Between a prosthesis's carbon foot blade and its powered ankle sits a bracket, needed 500 times a year and exposed to sweat and rain. From the ankle axis, it turns with a 10 mm shaft, which has a flat 4 mm off its centre, inside a 16 mm fork whose two bush flanges take 1 mm each; the fork's cheeks are 12 mm thick and come down on two pads, 26 × 11 × 3 mm, that the bracket carries 13.5 mm to each side with their tops 14 mm below the axis. An actuator eye, 10 mm wide and of 8.5 mm radius, pulls up with 4.6 kN on an 8 mm pin 52 mm back and 45 mm down, the pivot pushes down with 6 kN, and the blade lies flat 61 mm below the axis, held from below by two M8 bolts, 6 and 28 mm back, that reach 14 mm in.

Everything here hangs on the distance and parallelism of two holes, so I mill the bracket from a 7075-T6 billet and ream both in one set-up. Tumbling and anodising finish it.

The tongue is 13.9 mm wide, which leaves 0.1 mm in all between the flanges, and its top corners are bevelled by 1 mm to enter the fork. An M5 set screw from the front bears on the shaft's flat and makes the shaft turn with the foot. Below the tongue a shelf widens to 38 mm and carries the pads.

At the rear, a 10.2 mm slot between two 6.9 mm ears takes the actuator's eye. The pin presses them with 4600 / (8 × 13.8) = 42 MPa.

The base is 40 mm wide, to spread the blade's load. Its front edge runs out in a 30 mm curve, so that the blade bends over no sharp edge. The M8 threads are 16.5 mm deep.

The part in OpenSCAD (millimetres):

```openscad
// Foot bracket. The ankle axis runs along y at x = -14, z = 120, and the toe points to -x.

$fn = 96;

PIVOT_Z = 120;
FOOT_PIVOT_X = -14;
LOWER_PIN = [38, 75];  // x, z on the foot, for a lever of 45
SHELF_Z = 103;
EYE_SLOT_W = 10.2;
PIVOT_D = 10;
PIN_D = 8;
TONGUE_W = 13.9;
TONGUE_TOP = 130;
TONGUE_LEAD = 1;
CLEVIS_W = 24;
SHELF_W = 38;
BASE_W = 40;
BLADE_TOP = 59;
BRACKET_SIDE = [  // x, z, corner radius
    [-22, BLADE_TOP + 0.8, 1.5], [-17, BLADE_TOP, 30], [46, BLADE_TOP], [46, 83, 8],
    [15, 83, 10], [0, 99, 6.5], [0, SHELF_Z], [-4, 111, 20], [-4, TONGUE_TOP, 9.9],
    [-24, TONGUE_TOP, 9.9], [-24, 111, 20], [-28, SHELF_Z], [-28, 99], [-16, 80, 20], [-22, 63]
];
BRACKET_STEPS = [  // from, to, width
    [BLADE_TOP, 63, BASE_W],
    [63, 83, CLEVIS_W],
    [83, 99, TONGUE_W],
    [99, SHELF_Z, SHELF_W],
    [SHELF_Z, TONGUE_TOP - TONGUE_LEAD, TONGUE_W]
];
CLEVIS_X = 25;
CLEVIS_FLOOR = 64;
CLEVIS_R = 3.2;
FOOT_BOLTS = [-8, 14];
M8_PITCH = 1.25;

function unit(v) = v / norm(v);

// The arc of radius r that rounds corner p between its neighbours a and b.
function arc(a, p, b, r) =
    let (
        u = unit(a - p),
        w = unit(b - p),
        half = acos(u * w) / 2,
        centre = p + unit(u + w) * r / sin(half),
        start = p + u * r / tan(half) - centre,
        from = atan2(start.y, start.x),
        sweep = sign(cross(p - a, b - p)) * (180 - 2 * half),
        n = max(2, ceil(abs(sweep) * $fn / 360))
    )
    [for (i = [0 : n]) centre + r * [cos(from + sweep * i / n), sin(from + sweep * i / n)]];

function xy(p) = [p[0], p[1]];

// A closed outline through [u, v] or [u, v, corner radius].
module profile(points) {
    n = len(points);
    polygon([
        for (i = [0 : n - 1])
            let (p = points[i])
            each len(p) > 2
                ? arc(xy(points[(i + n - 1) % n]), xy(p), xy(points[(i + 1) % n]), p[2])
                : [p]
    ]);
}

// A hole from the origin along z. With `thread` it is tapped that deep to the size d;
// `mouth` is its countersink's diameter.
// A blind thread has its core hole and the drill's point beyond it.
module drill(d, depth, thread = 0, pitch = 0, mouth = 0, through = false) {
    r = d / 2;
    lip = max(mouth, d) / 2;
    core = r - pitch / 2;
    end = depth + (through ? 0.2 : 0);
    rotate_extrude()
        polygon(concat(
            [[0, -1], [lip, -1]],
            mouth > 0 ? [[lip, 0], [r, lip - r]] : [],
            thread > 0 && !through
                ? [[r, thread], [core, thread], [core, depth], [0, depth + core * tan(20)]]
                : [[r, end], [0, end]]
        ));
}

module bracket_holes() {
    translate([FOOT_PIVOT_X, -TONGUE_W / 2, PIVOT_Z])
        rotate([-90, 0, 0])
            drill(PIVOT_D, TONGUE_W, mouth = 10.6, through = true);
    translate([LOWER_PIN[0], -CLEVIS_W / 2, LOWER_PIN[1]])
        rotate([-90, 0, 0])
            drill(PIN_D, CLEVIS_W, mouth = 8.6, through = true);
    for (x = FOOT_BOLTS)
        translate([x, 0, BLADE_TOP])
            drill(8, 19, thread = 16.5, pitch = M8_PITCH, mouth = 8.6);
    translate([FOOT_PIVOT_X - 10, 0, PIVOT_Z])
        rotate([0, 90, 0])
            drill(5, 6, thread = 6, through = true);
}

module clevis_slot() {
    translate([CLEVIS_X, 0, CLEVIS_FLOOR])
        rotate([90, 0, 90])
            linear_extrude(BASE_W)
                translate([-EYE_SLOT_W / 2, 0])
                    offset(r = CLEVIS_R) offset(delta = -CLEVIS_R)
                        square([EYE_SLOT_W, BASE_W]);
}

flank = concat(
    [for (step = BRACKET_STEPS) for (z = [step[0], step[1]]) [step[2] / 2, z]],
    [[TONGUE_W / 2 - TONGUE_LEAD, TONGUE_TOP]]
);

module bracket() {
    difference() {
        intersection() {
            rotate([90, 0, 0])
                linear_extrude(BASE_W, center = true)
                    profile(BRACKET_SIDE);
            rotate([90, 0, 90])
                linear_extrude(100, center = true)
                    polygon(concat(
                        flank,
                        [for (i = [len(flank) - 1 : -1 : 0]) [-flank[i][0], flank[i][1]]]
                    ));
        }
        clevis_slot();
        bracket_holes();
    }
}

bracket();
```
